A 1.7 kg servo motor hangs behind a robot's elbow housing and drives a belt through a 53 mm window, and it needs a mount that also sets the belt's tension. With the motor's axis as origin, u up and v to the right, the housing has M5 threads at u = −96 and 36, v = −18 and 17. The motor has a 50 mm pilot, a 60 mm square flange 8 mm thick, and four M5x12 screws on a 70 mm circle. The belt pulls to the left, 20° below level, with about 90 N at peak beyond its preload, and its centre distance must adjust by at least 2 mm. A cover's edge stands at v = −37. A clamp for the motor's cable needs an M5 thread near u = −58, v = 16. The window must stay shut to dust. Build 500 a year.

The pull is small, so a flat plate is enough, laser-cut from mild steel and powder-coated. It measures 148 x 65 mm and reaches down to the lower pair of housing threads.

The four housing holes are slots with 3 mm of travel along v. Because the belt lies 20° off level, that changes the centre distance by 3 × cos 20° = 2.8 mm. At the end of the slots the plate still laps the window by 4 mm at the sides, so a bead of liquid gasket seals it, and it stays 3.5 mm clear of the cover.

The motor's screws pass its 8 mm flange and leave 4 mm for thread. A thickness of 4.76 mm takes all of that thread, without nuts inside the belt case. The centre hole is 50.2 mm, so the motor's pilot locates it and fills the opening. The cable clamp's thread is tapped in the same plate.

The model, in build123d:

```python
"""Roll motor plate. It is bedded in liquid gasket on the housing's wall, and laps the pulley's window all round."""

import math
from typing import NamedTuple
from build123d import *

FRONT, LEFT, UP = Vector(1, 0, 0), Vector(0, 1, 0), Vector(0, 0, 1)
BACK = -FRONT


class Holes(NamedTuple):
    """Like holes: "clear", "tap" or "ream". sink is a counterbore (diameter, height) above the points."""
    out: Vector
    points: list
    kind: str
    d: float
    depth: float
    sink: tuple = None
    fine: float = None

    @property
    def pitch(self):
        return self.fine or PITCH[self.d]

    @property
    def core(self):
        """Diameter and depth of the tap drill."""
        return round(self.d - self.pitch + 0.01, 1), self.depth + 3 * self.pitch

    def seats(self, grip=0):
        """Where the screws' heads bear, over a piece that is grip thick."""
        return [facing(self.out, Vector(p) + self.out * grip).location for p in self.points]


class Frame(NamedTuple):
    """A servo motor's frame size. The flange's face is z = 0, and the shaft points up."""
    side: float
    flange: float
    pilot_d: float
    pilot_h: float
    screw: int
    circle: float
    shaft_d: float
    shaft_l: float
    key: float
    end_screw: int
    brake_l: float
    encoder_l: float
    encoder_d: float
    socket_h: float

    @property
    def spots(self):
        return ring(self.circle, 4, 45)


def polar(r, angle):
    return r * math.cos(math.radians(angle)), r * math.sin(math.radians(angle))


def ring(d, count, first=0):
    return [polar(d / 2, first + 360 * k / count) for k in range(count)]


def facing(out, point, across=None):
    return Plane(point, x_dir=across or (LEFT if abs(out.X) > 0.5 else FRONT), z_dir=out)


ROLL_Z = 200
THICK_PLATE = 4.76
PITCH = {3: 0.5, 4: 0.7, 5: 0.8, 6: 1, 8: 1.25, 10: 1.5, 12: 1.75, 16: 2}
CLEAR = {3: 3.4, 4: 4.5, 5: 5.5, 6: 6.6, 8: 9, 10: 11, 12: 13.5, 16: 18}
COMPACT = Frame(60, 8, 50, 3, 5, 70, 14, 30, 5, 5, 34, 26, 54, 12)
ELBOW_X = (-2, 70)
ROLL_MOTOR = polar(108.6, 160)  # y, z from the roll axis, for a belt of 425
ROLL_MOTOR_AT = facing(FRONT, (ELBOW_X[0] - THICK_PLATE, ROLL_MOTOR[0], ROLL_Z + ROLL_MOTOR[1]), UP)


def rounded(corners, plane=Plane.XY):
    """A polygon of corners (u, v[, radius]); a negative radius is a chamfer."""
    points, edges, ends = [Vector(c[0], c[1]) for c in corners], [], []
    for k, corner in enumerate(corners):
        here, r = points[k], corner[2] if len(corner) > 2 else 0
        a, b = (points[k - 1] - here).normalized(), (points[(k + 1) % len(points)] - here).normalized()
        half = math.radians(a.get_angle(b)) / 2
        back = r / math.tan(half) if r > 0 else -r
        ends.append((here + a * back, here + b * back))
        if r < 0:
            edges.append(Edge.make_line(*ends[k]))
        elif r:
            middle = here + (a + b).normalized() * (r / math.sin(half) - r)
            edges.append(Edge.make_three_point_arc(ends[k][0], middle, ends[k][1]))
        edges.append(k)
    edges = [Edge.make_line(ends[e][1], ends[(e + 1) % len(ends)][0]) if isinstance(e, int) else e for e in edges]
    face = Face(Wire(edges))
    return plane * (face if face.normal_at().Z > 0 else -face)


ROLL_PLATE_THREADS = Holes(BACK, [(ELBOW_X[0], y, z) for y in (-119, -84) for z in (141, 273)], "tap", 5, 10)


def pierce(spots, d):
    with Locations(spots):
        Circle(d / 2, mode=Mode.SUBTRACT)


ROLL_PLATE_SPOTS = [tuple(ROLL_MOTOR_AT.to_local_coords(Vector(p)))[:2] for p in ROLL_PLATE_THREADS.points]
ROLL_PLATE = [(-104, -32, 6), (44, -32, 6), (44, 33, 20), (-104, 33, 12)]
ROLL_CLIP_SPOT = (-58, 16)

with BuildPart() as plate:
    with BuildSketch():
        add(rounded(ROLL_PLATE))
        pierce([(0, 0)], COMPACT.pilot_d + 0.2)
        pierce([*COMPACT.spots, ROLL_CLIP_SPOT], COMPACT.screw)
        with Locations(ROLL_PLATE_SPOTS):
            SlotCenterToCenter(3, CLEAR[5], rotation=90, mode=Mode.SUBTRACT)
    extrude(amount=THICK_PLATE)

result = plate.part
```
